Each aileron is moved by a pushrod under the wing. You are designing the lever inside the aileron that the rod pulls on; 80 a year.

The datum is the hinge axis. A hinge tube of 8 mm runs along it. The aileron's nose is round, with a radius of 16.8 mm, and its skins, 0.8 mm thick, run back to a trailing edge 104 mm aft. The upper skin leaves the nose at 5.5° to the chord line and the lower one at 8°, each in a single arc to the trailing edge. The lower skin has a slot 7 mm wide and 24 mm long for the lever, from 8 mm ahead of the hinge to 16 mm aft of it.

The servo's arm is 12 mm long and swings about 45° each way; the aileron must move 20° each way. At neutral the aileron's own chord line droops 6.4°, and the rod's M3 pin must then stand straight below the hinge. The rod's ball joint sits beside the lever, its centre 3 mm from the lever's face. The link should be easy to inspect and replace from outside.

A stalled servo gives 2.2 N m, so the rod can pull with 183 N at neutral and about 260 N at the ends of its travel. The part sees rain.

Turning 45° at the servo into 20° at the surface takes a ratio of about 2:1. The pin therefore sits 24 mm from the hinge. It is set 2.7 mm aft in the aileron's own frame, which cancels the droop of 6.4°.

At that radius the pin lies about 7 mm outside the skin, where it can be seen and unscrewed.

The same plate is also a rib. Its edge follows both skins from the nose to a little over half the chord, and it is bonded to them and to the hinge tube through an 8.2 mm hole. The pull thus spreads into the surface rather than into one joint. Two 12 mm holes lighten it.

It is cut by laser from 2 mm 6061-T6, deburred and anodised. Where the arm leaves the skin it is about 14 mm wide: 260 N × 7 mm bends it to roughly 30 MPa. The ball's centre lies 4 mm from the middle of the plate, so the pull also twists the arm: 260 N × 4 mm gives about 60 MPa of shear there, and about 100 MPa at the pin, where the arm is 9 mm wide. This twist governs. 6061-T6 yields in shear at about 160 MPa, so the arm holds a stalled servo by a factor of about 1.6.

The part in build123d (millimetres):

```python
"""Aileron horn. A metal rib, bonded to both skins and the hinge tube; its arm stands out below, where the link can be checked and changed"""

import math
from build123d import *

BOND = 0.15  # glue line between a skin and what it covers, or between two skins
SIDES = (1, -1)  # upper, lower skin
WING_SKIN = 0.8
AILERON_CHORD = 104
AILERON_NOSE = 16.8
AILERON_DROOP = 6.4
AILERON_FLANKS = {1: 5.5, -1: 8}
HINGE_TUBE = (8, 6)
HORN = 2
HORN_ARM = 24


def aileron_flank(side, inset=0.0):
    """Round nose and flank of one half of the aileron's section, about its hinge."""
    r, lean = AILERON_NOSE - inset, math.radians(AILERON_FLANKS[side])
    shoulder = Vector(r * math.sin(lean), side * r * math.cos(lean))
    nose = Edge.make_three_point_arc((-r, 0), (-r / math.sqrt(2), side * r / math.sqrt(2)), shoulder)
    return [nose, Edge.make_tangent_arc(shoulder, (math.cos(lean), -side * math.sin(lean)), (AILERON_CHORD, side * (WING_SKIN - inset)))]


def aileron_former(share):
    """What fits inside the aileron's skins, back to a share of its chord."""
    (upper_nose, upper), (lower_nose, lower) = (aileron_flank(side, WING_SKIN + BOND) for side in SIDES)
    with BuildSketch() as former:
        add(Face(Wire([upper_nose, upper.trim(0, share), Edge.make_line(upper @ share, lower @ share), lower.trim(0, share), lower_nose])))
        Circle(HINGE_TUBE[0] / 2 + 0.1, mode=Mode.SUBTRACT)
    return former.sketch


HORN_PIN = (HORN_ARM * math.sin(math.radians(AILERON_DROOP)), -HORN_ARM * math.cos(math.radians(AILERON_DROOP)))

with BuildPart() as horn:
    with BuildSketch():
        add(aileron_former(0.57))
        Polygon((-4, -12), (HORN_PIN[0] - 4.5, HORN_PIN[1]), (HORN_PIN[0] + 4.5, HORN_PIN[1]), (13, -12), align=None)
        with Locations(HORN_PIN):
            Circle(4.5)
            Circle(1.55, mode=Mode.SUBTRACT)
        with Locations((24, 0), (44, 0)):
            Circle(6, mode=Mode.SUBTRACT)
    extrude(amount=HORN, dir=(0, 0, 1))

result = horn.part
```
